In the second stage of a two-stage gear unit, a small pinion drives this wheel at 2.45 to 1.

- Pinion: 20 teeth, normal module 1.75, right-hand helix, 27 mm wide, its axis 62 mm from the wheel's. Both gears share one middle plane.
- Shaft: seat of 32.035 mm, with a key 10 mm wide that stands 3 mm proud. Plain rings bear on both faces of the wheel, out to 44 and 40 mm diameter.
- The wheel must enter the housing on edge through a window of 96 × 30 mm, and run between walls 31.5 mm apart.
- Peak torque 56 N m, 888 rpm, splashed with oil.
- Backlash is needed, but little of it.
- The shop can grind bores, not teeth.
- Quantity: 3,000 a year.

The ratio gives 2.45 × 20 = 49 teeth. With 69 teeth in the pair at module 1.75, a centre distance of 62 mm needs a helix of 13.15°, left-handed to suit the pinion. The tip circle is then 91.6 mm and passes the 96 mm window.

The face is 25 mm wide. That clears the 30 mm window and stays 1 mm inside the pinion at each end, so the whole face works. At peak the teeth carry 56 / 0.044 = 1,270 N, or 51 N per mm of face.

I choose 16MnCr5: turned, keyway broached, hobbed, case-hardened, then ground in the bore. The flanks stay as hobbed, and each tooth is thinned by 0.055 mm for backlash.

The 32 mm bore grips the seat by 0.035 mm. The keyway leaves 0.3 mm above the key, so the key never lifts the wheel off centre. The body is a plain solid disc.

CAD program (CadQuery, mm):

```python
"""Output wheel."""

from math import acos, atan, cos, degrees, pi, radians, sin, tan
import cadquery as cq

CENTRES = 62  # from the pinion's axis to the wheel's
LEAD_IN = 0.6
KEY_PLAY = 0.02
WHEEL_KEY = (10, 8, 22, 5)
KEY_HEADROOM = 0.3
OUTPUT_WHEEL = (1.75, 49, 25, -1, 20)
THINNING = 0.055
WHEEL_BORE = 32


def helix(gear):
    """The helix angle that brings a pair to the common centre distance; right-handed is positive."""
    module, teeth, _, hand, mate = gear
    return hand * degrees(acos(module * (teeth + mate) / (2 * CENTRES)))


def pitch_d(gear):
    return gear[0] * gear[1] / cos(radians(helix(gear)))


def tip_d(gear):
    return pitch_d(gear) + 2 * gear[0]


def lead(gear):
    return pi * pitch_d(gear) / tan(radians(helix(gear)))


def polar(radius, angle):
    return radius * cos(radians(angle)), radius * sin(radians(angle))


def gear_teeth(gear, start):
    """Helical involute teeth, 20 degrees, from z = start; one tooth lies on +X at the middle of the face."""
    module, teeth, width, _, _ = gear
    slant, radius = cos(radians(helix(gear))), pitch_d(gear) / 2
    pressure = atan(tan(radians(20)) / slant)
    base, root, tip = radius * cos(pressure), radius - 1.25 * module, radius + module + 0.2
    twist = 360 * width / lead(gear)

    def half_angle(r):
        roll = acos(min(base / r, 1))
        return degrees(pi / (2 * teeth) - THINNING / (2 * radius) + tan(pressure) - pressure - tan(roll) + roll)

    radii = [root + (tip - root) * k / 6 for k in range(7)]
    section = cq.Workplane("XY", origin=(0, 0, start)).moveTo(*polar(root, -twist / 2 - half_angle(root)))
    for k in range(teeth):
        middle = 360 * k / teeth - twist / 2
        rising = [polar(r, middle - half_angle(r)) for r in radii]
        falling = [polar(r, middle + half_angle(r)) for r in reversed(radii)]
        section = (
            section.spline(rising[1:], includeCurrent=True)
            .lineTo(*falling[0])
            .spline(falling[1:], includeCurrent=True)
            .threePointArc(polar(root, middle + 180 / teeth), polar(root, middle + 360 / teeth - half_angle(root)))
        )
    return section.close().twistExtrude(width, twist)


def gear_blank(gear, bore):
    return (
        cq.Workplane("XY")
        .circle(tip_d(gear) / 2)
        .circle(bore / 2)
        .extrude(gear[2])
        .edges("%CIRCLE")
        .chamfer(LEAD_IN)
    )


def hub_keyway_depth(key, bore):
    """From the axis to the keyway's floor."""
    return bore / 2 + key[1] - key[3] + KEY_HEADROOM


gear = OUTPUT_WHEEL
bore = WHEEL_BORE
key = WHEEL_KEY

keyway = cq.Workplane("XY").box(
    hub_keyway_depth(key, bore), key[0] + KEY_PLAY, gear[2], centered=(False, True, False)
)
wheel = gear_blank(gear, bore).intersect(gear_teeth(gear, 0)).cut(keyway)

result = wheel
```
